Automation cells stand on levelling feet in halls with a coated concrete floor. A loose part goes under each foot to protect the coating.
- The foot's flat base is 64 mm across and stands centrally on the part. Take its axis at floor level as the datum.
- Worst load on one foot is 1.6 kN, when a tower rests on two of its four feet.
- The coating takes 0.2 MPa.
- On one side an anchor bracket meets the floor 53 mm from the axis and leans back over the part at 70 degrees to the floor.
- The cell's outline is 60 mm from the axis on two sides.
- The floor is wiped wet now and then.
- 240 are needed a year.

Under the bare foot, 1.6 kN on 3,217 mm² is 0.50 MPa, too much for the coating. A square of 100 x 100 mm brings it to 0.16 MPa. At 80 mm it would still be 0.25 MPa.

The square also fits the room. Its edge is 50 mm from the axis, and the leaning bracket is still 51.5 mm away at the height of the pad's top.

The plate must be stiff enough to spread the load beyond the foot. At 5 mm thick, the 18 mm overhang at mid-side sees 0.16 x 18² / 2 = 26 N mm per mm of width, or about 6 MPa. The corners reach further out, and mild steel has ample reserve for them.

It is laser cut from S235 with 2 mm corner radii and has no holes, since the foot only rests on it. Tumbling removes the sharp edges that would cut the coating, and zinc plating withstands the wet cloth.

CAD program (FreeCAD, mm):

```python
"""Foot pad."""

import FreeCAD as App
import Part
from FreeCAD import Vector

PAD_L = 100
PAD_T = 5

pad = Part.makeBox(PAD_L, PAD_L, PAD_T, Vector(-PAD_L / 2, -PAD_L / 2, 0))
corners = [e for e in pad.Edges if abs(e.CenterOfMass.z - PAD_T / 2) < 1e-6]
pad = pad.makeFillet(2, corners)

result = pad
Part.show(result)
```
